This guard closes the round end of a powered hip housing, between two side plates 50 mm apart, and keeps fingers and clothing out. With the hip axis as datum (y rearward, z toward the knee), the plates end in a 64 mm radius about (−8, 0) and have 3.2 mm holes 59 mm from that point at 195, 270 and 345°; the front plate starts at z 0, and the rear cover, 1.2 mm thick, ends at z 34. A lever neck, 22 mm thick and 32 mm wide, swings out through the guard from 60° forward to 69° rearward of straight away from the knee, and a 12 mm wide rail with a 27 mm carriage runs inside the front, down to z −20. It carries no load beyond knocks; 100 are needed a year.

A thin curved wall with pegs on both sides would need a complicated mould, and 100 a year don't pay for one, so it is printed in PA12 powder.

The wall is 2.5 mm thick and follows the plates' edge. Three 3 mm pegs on each side drop into the plates' holes, so closing the housing traps the band. The only screws are two at the front end of the cover's rails. The pegs stand on thicker bosses. At 49.8 mm wide, it has 0.1 mm of play to each plate.

The neck's slot is 24 mm wide, 1 mm clear on each side, and runs about 20° past the neck's centre line at both ends of the swing. What remains is two side strips, joined at the front and rear. A 2 mm shelf at the rear supports the end of the cover. The front bosses are cut away where rail and carriage pass.

A bare slot wouldn't keep fingers out. Up to 150 mm of it would stand open ahead of the neck or behind it, wide enough for a finger, and the neck closes to 8 mm from the slot's front end and 4 mm from its rear end. So a folding cover travels with the neck and closes the slot in every pose. A rail along each side of the band, 3.2 mm high, holds the cover's edge in a groove 1.6 mm high, so that the cover can't be lifted or bulge as it folds. Folded, it needs more room than those 8 and 4 mm, so the rails run on up the front plate to z 40, 0.2 mm clear of it, and at the rear up to the cover's end. The arm bolted to the neck is 30 mm wide and passes between them with 4.5 mm to spare on each side.

The folding cover is a piece of its own, asked of the lever's designer. The band alone doesn't keep fingers out, so the hip mustn't be driven with anyone in reach until the cover is fitted. Its middle is a 1 mm spring steel plate, bent to the band's curve, with 0.2 mm of nylon on each face. Coated, it is 44 mm wide, with a window of 24 by 33 mm for the neck. The plate slides along the neck, because the band lies 14 mm further from the hip axis at the front end of the swing than at the rear end. It reaches 8 mm ahead of the neck, where the arm passes only 2 mm over the band, and 4 mm behind it. From there one cloth bellows runs to a bar on the front plate at z 32, and one to the underside of the shelf. That leaves them 45 and 33 mm to fold into, and up to 188 and 177 mm to span. With folds 5 mm deep, which open to 9 mm and close to 1.5 mm, 22 and 20 of them are enough and take 33 and 30 mm. At the foot of each fold a spring steel rib, 44 mm long, 1 mm wide and 1.4 mm high, rests 10 mm on each side strip. A finger that pushes with 50 N bends one rib with 920 MPa, and the plate's narrowest strip, the 4 mm behind the neck, with 450. Spring steel stands both, so it can't push the cover in.

The cover is threaded into the rails from their front end before the band goes over the neck. The bar, 8 mm wide, then lies across the rails' ends and holds them down with two M3 screws. The front plate's designer is asked for their tapped holes, 7 mm deep at z 36, 17 mm to each side of the middle.

CAD program (build123d, mm):

```python
"""Hip band. Closes the round end between the side plates, whose holes trap its pegs. The neck swings in its slot.
The branch for the knee's band isn't used here."""

import math
from build123d import *

X = Vector(1, 0, 0)
UP = (Align.CENTER, Align.CENTER, Align.MIN)
HIP_RANGE = (-21, 108)
KNEE_RANGE = (-2, 112)
INNER = 25
PLATE = 4
FRONT = -72
FRONT_T = 6
END_Y, END_R, BAND_T = -8, 64, 2.5
SKIRT = {"hip": 34, "knee": 50}  # where the rear cover begins
COVER_T = 1.2
PEG_R, PEG_D, PEG_ANGLES = 59, 3, (195, 270, 345)
GUIDE_H, GUIDE_TOP, GUIDE_PLAY = 3.2, 40, 0.2  # rails for the slot's folding cover; they run on up the front plate, clear of it
GROOVE_X, GROOVE_H, LIP_X = 22.3, 1.6, 19.5  # half the width between the grooves' floors, their height, half the width between the lips
NECK_T = 22
SHUTTER_R = 57
SHUTTER_PLAY = 0.6
SCREW_Y = -36.5
RAIL = (12, 8, 155)
RAIL_FROM = -20
CARRIAGE = (27, 13, 45)
CENTRES = 61.5
MOTOR_Y = SCREW_Y + CENTRES
ARM_SLOPE = 48


def facing(way, *points):
    """Places whose z points along way, out of the face that the points lie on."""
    return [Location(Plane(point, z_dir=way)) for point in points]


def polar(radius, degrees, centre=(0, 0)):
    return centre[0] + radius * math.cos(math.radians(degrees)), centre[1] + radius * math.sin(math.radians(degrees))


def outline(*corners, mode=Mode.ADD):
    """A closed outline in the current sketch; a corner's third number is its radius."""
    face = Face(Wire.make_polygon([corner[:2] for corner in corners]))
    for x, y, *radius in corners:
        if radius:
            face = face.fillet_2d(radius[0], [face.vertices().sort_by_distance((x, y, 0))[0]])
    add(face, mode=mode)


def block(xs, ys, zs, mode=Mode.ADD):
    with Locations((min(xs), min(ys), min(zs))):
        Box(*(abs(b - a) for a, b in (xs, ys, zs)), align=Align.MIN, mode=mode)


def boss(d, height, places):
    with Locations(*places):
        Cylinder(d / 2, height, align=UP)


COVER_R = INNER + PLATE


def cover_outline(front, grow, mode=Mode.ADD):
    """The inside of the rear cover as seen along the thigh, grown by so much."""
    r = COVER_R + grow
    half_round = Edge.make_three_point_arc((r, MOTOR_Y), (0, MOTOR_Y + r), (-r, MOTOR_Y))
    add(Face(Wire([half_round, *Wire.make_polygon([(-r, MOTOR_Y), (-r, front), (r, front), (r, MOTOR_Y)], close=False).edges()])), mode=mode)


def neck_range(joint):
    """How far the lever's neck swings, from -z toward the rear."""
    return KNEE_RANGE if joint == "knee" else (ARM_SLOPE - HIP_RANGE[1], ARM_SLOPE - HIP_RANGE[0])


def guide_layer(low, high):
    """A layer over the hip band's outside, between two heights. It runs from the rear cover round to the front, and on up the front plate."""
    front, end = FRONT - GUIDE_PLAY, SKIRT["hip"]
    with Locations((END_Y, 0)):
        Circle(END_R + high)
        Circle(END_R + low, mode=Mode.SUBTRACT)
    outline((front, -0.2), (0, -0.2), (0, end), (END_R, end), (END_R, 2 * END_R), (front, 2 * END_R), mode=Mode.SUBTRACT)
    outline((FRONT - high, 0), (front, 0), (front, GUIDE_TOP), (FRONT - high, GUIDE_TOP))


joint = "hip"

half, skirt = INNER - 0.1, SKIRT[joint]
pegs = [polar(PEG_R, a, (END_Y, 0)) for a in PEG_ANGLES]
first, last = neck_range(joint)
with BuildPart() as band:
    with BuildSketch(Plane.YZ):
        with Locations((END_Y, 0)):
            Circle(END_R)
            Circle(END_R - BAND_T, mode=Mode.SUBTRACT)
        outline((FRONT, -0.2), (0, -0.2), (0, skirt), (END_R, skirt), (END_R, 2 * END_R), (FRONT, 2 * END_R), mode=Mode.SUBTRACT)
        with Locations(*pegs):
            Circle(4.8)
    extrude(amount=half, both=True)
    if joint == "hip":  # rails for the folding cover: a full layer, less the grooves, less the room between the lips
        for low, high, reach in ((-1, GUIDE_H, half), (0, GROOVE_H, GROOVE_X), (1, GUIDE_H + 2, LIP_X)):
            with BuildSketch(Plane.YZ):
                guide_layer(low, high)
            extrude(amount=reach, both=True, mode=Mode.ADD if low < 0 else Mode.SUBTRACT)
    with BuildSketch(Plane.XY.offset(skirt)):  # shelf under the rear cover's end
        cover_outline(23, COVER_T)
        Rectangle(2 * half, 4 * END_R, mode=Mode.INTERSECT)
        Rectangle(2 * END_R, 2 * (END_Y + math.sqrt((END_R - 1) ** 2 - skirt ** 2)), mode=Mode.SUBTRACT)
    extrude(amount=-2)
    with BuildSketch(Plane.YZ):
        outline((0, 0), *[polar(2 * END_R, first - 110 + k * (last - first + 42) / 4) for k in range(5)])
        outline((0, skirt - 4), (2 * END_R, skirt - 4), (2 * END_R, 2 * END_R), (0, 2 * END_R), mode=Mode.SUBTRACT)
    extrude(amount=NECK_T / 2 + 1, both=True, mode=Mode.SUBTRACT)
    if joint == "knee":
        lip, crest = first - 110, first - 130
        with BuildSketch(Plane.YZ):
            with Locations((END_Y, 0)):
                Circle(END_R - 1)
            Circle(SHUTTER_R + SHUTTER_PLAY, mode=Mode.SUBTRACT)
            outline((0, 0), polar(2 * END_R, lip), polar(2 * END_R, crest - 3), mode=Mode.INTERSECT)
        extrude(amount=NECK_T / 2 + 1 + BAND_T, both=True)
        with BuildSketch(Plane.YZ):
            outline(polar(SHUTTER_R + 1.2, lip + 1), polar(END_R + 6, crest), polar(2 * END_R, crest), polar(2 * END_R, lip + 1))
        extrude(amount=NECK_T / 2 + 1, both=True, mode=Mode.SUBTRACT)
    for width, lift in ((RAIL[0], -0.5), (CARRIAGE[0], 2)):  # room for rail and carriage
        block((-width / 2 - 1, width / 2 + 1), (FRONT + FRONT_T + lift, 0), (RAIL_FROM - 1, 0), Mode.SUBTRACT)
    for side in (1, -1):
        boss(PEG_D, 3, facing(X * side, *[(side * half, *peg) for peg in pegs]))

result = band.part
```
